- Seals the lid of a robot vacuum cleaner's dust bin; leaks there would bypass the inlet and weaken the suction.
- Datum: middle of the bin's rim, on its upper face.
- Rim: 164.3 × 87.3 mm outside with 4.6 mm corners, 2.3 mm wide.
- Lid: flat face 1.0 mm above the rim. It begins 80.1 mm from the middle at the sides, 41.9 mm at the rear and 41.5 mm at the front; inside that the lid is hollow.
- The filter's soft frame ends 0.1 mm below the rim, just inside it at both sides.
- About 2 kPa of suction in the bin, fine dust, lid opened often by the owner.
- 200,000 a year.

Two mouldings over 160 mm long will not stay parallel within a tenth, so the seal must follow them without much force from the lid's clips. Foam does that. At 1.5 mm thick in a 1 mm gap it is squeezed by a third. Once the fan runs, 2 kPa over about 158 × 81 mm pulls the lid down with some 25 N more.

The ring is 164.2 × 87.2 mm outside and 3.1 mm wide all round. It covers the whole rim and reaches 0.8 mm inside it, where it also presses on the filter frame's ends. The rear is the narrowest place: there 1.7 mm lies under the lid's flat face.

It is glued to the lid, so it comes away with it when the bin is emptied. One stroke of a steel-rule die cuts both outlines from sheet, with no joint to leak.

The part in FreeCAD (millimetres):

```python
"""Lid gasket, not yet squeezed. +y is forward; the middle of the bin's rim lies at y = 1.5, and z = 0 is the underside, which rests on the rim."""

import FreeCAD as App
import Part
from FreeCAD import Vector


def pad(x0, x1, y0, y1, r, z0, z1):
    """The rounded outline extruded from z0 to z1."""
    box = Part.makeBox(x1 - x0, y1 - y0, z1 - z0, Vector(x0, y0, z0))
    corners = [e for e in box.Edges if e.BoundBox.ZLength > (z1 - z0) / 2]
    return box.makeFillet(r, corners)


LID_GASKET, LID_GASKET_HOLE, LID_GASKET_T = (-82.1, 82.1, -42.1, 45.1, 4.6), (-79, 79, -39, 42, 1.5), 1.5

gasket = pad(*LID_GASKET, 0, LID_GASKET_T).cut(pad(*LID_GASKET_HOLE, 0, LID_GASKET_T))

result = gasket
Part.show(result)
```
